Inside a rack power unit, this part spans the 570 mm between the chassis sides and carries the breakers. From the middle of its front face, a 35 mm rail is screwed on with M4 at x 23.5 and 173.5 and takes a 200 N push at x 80.5; a saddle behind is held by M3 at x -202.5 and -82.5, z ±20, and its breaker, 80 mm wide and 36 mm high, passes through at x -142.5 and takes 100 N. The sides offer two M3 places each, 12 mm behind the front face, at z ±20. Wire bundles up to 13 mm thick cross above it at x -65, 62.5, 134.5 and 240 and below it at x -222, and need holding; there is 60 mm of height either way. Lamp wires along its top at x -185, and the saddle breaker's outgoing wires along its front face at x -45, z -18, need holding too.

The 200 N push decides the section. A flat 74 x 2 mm strip would see 26,200 N·mm / 49.3 mm³ = 530 MPa, so I fold 20 mm flanges along both edges. The weakest section then sees 25,400 / 309 = 82 MPa, against about 160 MPa yield for 5052-H32. Laser and press brake make it without tooling.

The weakest section lies at the tie slots. Pairs of 3 x 6 mm slots, 12 mm apart, go through both flanges wherever a bundle crosses. A single slot in each flange at x -185 and a pair in the web at x -45 hold the wires that run lengthwise.

A height of 74 mm leaves room above and below for the wires. The breaker passes through a 90 x 39 mm window, with 5 mm to spare at its ends and 1.5 mm above and below.

Folded end tabs take M3 clinch nuts for the side screws. The member is 569.5 mm long, which leaves 0.25 mm at each side for sliding it in.

The part in CadQuery (millimetres):

```python
"""Cross member. Its front face lies on y = 0, with the middle of that face at z = MID."""

import cadquery as cq

PANEL_H = 132.5
MID = PANEL_H / 2
MAIN_X = -156
BOND_AT = (240, 45)
CLEAR = {3: 3.4, 4: 4.5}
CLINCH = {3: 4.2, 4: 5.4}
T, BEND_R = 2, 2
BODY_W = 574
FLANGE = 20
RELIEF = 5
INSET = 12
SIDE_PLAY = 0.25  # at each end; the chassis sides spring in to meet it
RAIL_PITCH = 25
BRANCH_RAIL = 175
MODULE = 18
ROW_X = 98.5
PIVOT_Z = 13.5
SEAT_X = MAIN_X + PIVOT_Z  # middle of the breaker that passes through the web; its toggle is at MAIN_X
POLES = [2, 2, 1, 1, 1, 1]  # of each breaker on the rail
ROW_W = MODULE * sum(POLES)
MEMBER_W = BODY_W - 2 * (T + SIDE_PLAY)
MEMBER_H = 74
MEMBER_PITCH = 40
MEMBER_CUT = (90, 39)
MAIN_PITCH = (120, 40)
MEMBER_TIES = {"240 V": (ROW_X - ROW_W / 4, 1), "120 V": (ROW_X + ROW_W / 4, 1), "bond": (BOND_AT[0], 1),
               "lamp": (-65, 1), "main": (-222, -1)}  # x, upper or lower flange
EDGE_TIE, TIE_SLOT, TIE_PITCH = -185, (3, 6), 12  # the edge tie holds the lamp's wires along a flange
FEED_TIE = (-45, 48)  # x, z of the bridge that holds the saddle breaker's outgoing wires flat on the web


def pair(pitch, middle=0):
    return [middle - pitch / 2, middle + pitch / 2]


def four(pitches, middle=(0, 0)):
    return [(a, b) for a in pair(pitches[0], middle[0]) for b in pair(pitches[1], middle[1])]


MAIN_HOLES = four(MAIN_PITCH, (SEAT_X, MID))
RAIL_HOLES = [(x, MID) for x in pair(BRANCH_RAIL - RAIL_PITCH, ROW_X)]


def holes(plane, places, d, depth):
    """Cutter for round holes, from a workplane along its normal."""
    return plane.pushPoints(places).circle(d / 2).extrude(depth)


# folded tray, open at the back, with relief at the corners
member = (
    cq.Workplane(origin=(0, 0, MID))
    .box(MEMBER_W, FLANGE, MEMBER_H, centered=(True, False, True))
    .edges("|Y or <Y")
    .fillet(BEND_R + T)
    .faces(">Y")
    .shell(-T)
)
reliefs = (
    cq.Workplane("XZ")
    .pushPoints(four((MEMBER_W, MEMBER_H), (0, MID)))
    .rect(2 * RELIEF, 2 * RELIEF)
    .extrude(-FLANGE)
)
member = member.cut(reliefs)

# tie slots through the flanges
flanges = cq.Workplane("XY", origin=(0, 0, MID - MEMBER_H / 2))
tie_slots = (
    flanges
    .pushPoints([(x, INSET) for tie, _ in MEMBER_TIES.values() for x in pair(TIE_PITCH, tie)])
    .rect(*TIE_SLOT)
    .extrude(MEMBER_H)
)
edge_slot = flanges.center(EDGE_TIE, INSET).rect(TIE_SLOT[1], TIE_SLOT[0]).extrude(MEMBER_H)
member = member.cut(tie_slots).cut(edge_slot)

# openings in the web
opening = (
    cq.Workplane("XZ", origin=(SEAT_X, 0, MID))
    .rect(*MEMBER_CUT)
    .extrude(-T)
    .edges("|Y")
    .fillet(T)
)
feed_slots = (
    cq.Workplane("XZ")
    .pushPoints([(FEED_TIE[0], z) for z in pair(TIE_PITCH, FEED_TIE[1])])
    .rect(TIE_SLOT[1], TIE_SLOT[0])
    .extrude(-T)
)
member = member.cut(opening).cut(feed_slots)

member = (
    member
    .cut(holes(cq.Workplane("XZ"), MAIN_HOLES, CLEAR[3], -T))
    .cut(holes(cq.Workplane("XZ"), RAIL_HOLES, CLINCH[4], -T))
    .cut(holes(cq.Workplane("YZ", origin=(-MEMBER_W / 2, 0, 0)),
               [(INSET, z) for z in pair(MEMBER_PITCH, MID)], CLINCH[3], MEMBER_W))
)

result = member
```
